Please design the right half of the base's middle tier, from z 16 to z 30. Datum: the desk under the base's middle, X right, Y rear, Z up. The full outline is 185 × 120 mm with R30 corners; the left half meets yours at x 0.

The tray below has a lip 2 mm high, 2.65 mm inside the outline. The lip is open at the front up to x 12, on the right side from y −37 to −17, and 3.4 mm wide along the 45° line from each tie screw out to its corner; there your piece may grow inward from z 16. The shell above has a 2.4 mm wall and must be located by your piece. M3 tie screws pass at (74, ±41). At the front seam a block with its face at y −54.5 and x up to 11 has an M3 thread at (5.8, 23) in x and z, for an 8 mm cap screw.

A stop button sits in the right side at y −27, z 23: 8 mm thread, 10 mm bezel 1.2 mm thick, pressed with 2 N. A USB-C plug enters the rear at x 27, z 23. Indoor use, 100 pieces yearly.

This is a thin curved wall with four local jobs, so it is 2.4 mm thick and grows only where something bears on it. It is printed in PLA on its lower edge.

The upper lip, 2 mm high, sits 2.65 mm inside the outline to fit the shell. The wall swells inward at 45° to 4 mm just below it, so the lip prints without supports.

At the seam a pad makes the wall 5.5 mm thick. The screw head is sunk 3.2 mm, which leaves 2.3 mm under it and 5.7 mm of screw for the block. At the button the wall is 4 mm; the bezel lies in a 1.2 mm recess with 2.8 mm behind it, ample for 2 N.

The tie screws pass through 8.4 mm pillars, each ribbed to the corner. The USB opening is 13 × 7.4 mm, to let the plug's grip in.

CAD program (OpenSCAD, mm):

```openscad
// Band right.

$fn = 192;
eps = 0.01;

M3_CLEAR = 3.4;
M3_HEAD_DEPTH = 3.2;
BOSS_D = 8.4;
PLAY = 0.25;  // between printed pieces
SEAM = 0.4;  // chamfer that marks a seam
BASE_W = 185;
BASE_R = 30;
WALL = 2.4;
BASE_D = 120;
TRAY_TOP = 16;
BAND_TOP = 30;
LIP_IN = 4;  // lips that locate each tier on the one below
LIP_H = 2;
CORNERS = [for (sy = [-1, 1]) [74, sy * 41]];  // tie screws and feet
SEAM_X = 5.8;
BAND_MID = (TRAY_TOP + BAND_TOP) / 2;
BLOCK_W = 22;
BLOCK_FRONT = -54.5;
BUTTON_Y = -27;
BUTTON_D = 10;
BUTTON_THREAD = 8;
BUTTON_SUNK = 1.2;
BUTTON_PAD = 18;
CONTROL_X = 27;
USB_PORT = [13, 7.4];  // for a USB-C plug

height = BAND_TOP - TRAY_TOP;
step = LIP_IN - WALL;

module pad(xs, ys, zs) {
    translate([xs[0], ys[0], zs[0]])
        cube([xs[1] - xs[0], ys[1] - ys[0], zs[1] - zs[0]]);
}

module counterbore(through, d, head, depth) {
    translate([0, 0, -eps]) {
        cylinder(d = d, h = through + 2 * eps);
        cylinder(d = head, h = depth + eps);
    }
}

module rounded_rectangle(w, d, r) {
    hull()
        for (x = [r - w / 2, w / 2 - r], y = [r - d / 2, d / 2 - r])
            translate([x, y]) circle(r);
}

module base_plan(inset = 0) {
    rounded_rectangle(BASE_W - 2 * inset, BASE_D - 2 * inset, BASE_R - inset);
}

// Ribs from the tie screws' pillars to the wall.
module corner_rib_plan(corners, width, inset) {
    intersection() {
        union()
            for (c = corners)
                translate(c) rotate(45 * sign(c[1]))
                    translate([0, -width / 2]) square([BASE_R, width]);
        base_plan(inset);
    }
}

// The outside of a tier, with its seams marked.
module tier(bottom, top, edge) {
    difference() {
        hull() {
            translate([0, 0, bottom])
                linear_extrude(top - bottom) base_plan(edge);
            translate([0, 0, bottom + edge])
                linear_extrude(top - bottom - 2 * edge) base_plan();
        }
        for (y = [-BASE_D / 2, BASE_D / 2])
            translate([0, y, (bottom + top) / 2]) rotate(45)
                cube([2 * SEAM, 2 * SEAM, top - bottom + 2], center = true);
    }
}

module band_wall() {
    difference() {
        union() {
            tier(TRAY_TOP, BAND_TOP, SEAM);
            translate([0, 0, BAND_TOP - eps])
                linear_extrude(LIP_H + eps) base_plan(WALL + PLAY);
        }
        // room inside, sloping in to the lip
        translate([0, 0, TRAY_TOP - eps]) hull() {
            linear_extrude(height - 2 * step + eps) base_plan(WALL);
            linear_extrude(height - step + eps) base_plan(LIP_IN);
        }
        translate([0, 0, TRAY_TOP - eps])
            linear_extrude(2 * height) base_plan(LIP_IN);
        pad([-BASE_W, PLAY / 2], [-BASE_D, BASE_D], [0, 2 * BAND_TOP]);
    }
}

difference() {
    union() {
        band_wall();
        translate([0, 0, TRAY_TOP]) linear_extrude(height) {
            corner_rib_plan(CORNERS, WALL, 1);
            for (c = CORNERS) translate(c) circle(d = BOSS_D);
        }
        // block for the seam screw
        pad([PLAY / 2, BLOCK_W / 2], [1 - BASE_D / 2, BLOCK_FRONT], [TRAY_TOP, BAND_TOP]);
        // button pad
        pad([BASE_W / 2 - LIP_IN, BASE_W / 2 - 2],
            [BUTTON_Y - BUTTON_PAD / 2, BUTTON_Y + BUTTON_PAD / 2],
            [TRAY_TOP, BAND_TOP]);
    }

    // tie screws
    for (c = CORNERS)
        translate([c[0], c[1], TRAY_TOP - eps])
            cylinder(d = M3_CLEAR, h = height + 2 * eps);

    // seam screw
    translate([SEAM_X, -BASE_D / 2, BAND_MID]) rotate([-90, 0, 0])
        counterbore(2 * LIP_IN, M3_CLEAR, 7.2, M3_HEAD_DEPTH);

    // USB port
    translate([CONTROL_X, BASE_D / 2 + eps, BAND_MID]) rotate([90, 0, 0])
        linear_extrude(LIP_IN + eps)
            rounded_rectangle(USB_PORT[0], USB_PORT[1], 2.5);

    // button
    translate([BASE_W / 2, BUTTON_Y, BAND_MID]) rotate([0, -90, 0])
        counterbore(LIP_IN, BUTTON_THREAD + 0.4, BUTTON_D + 0.8, BUTTON_SUNK);
}
```
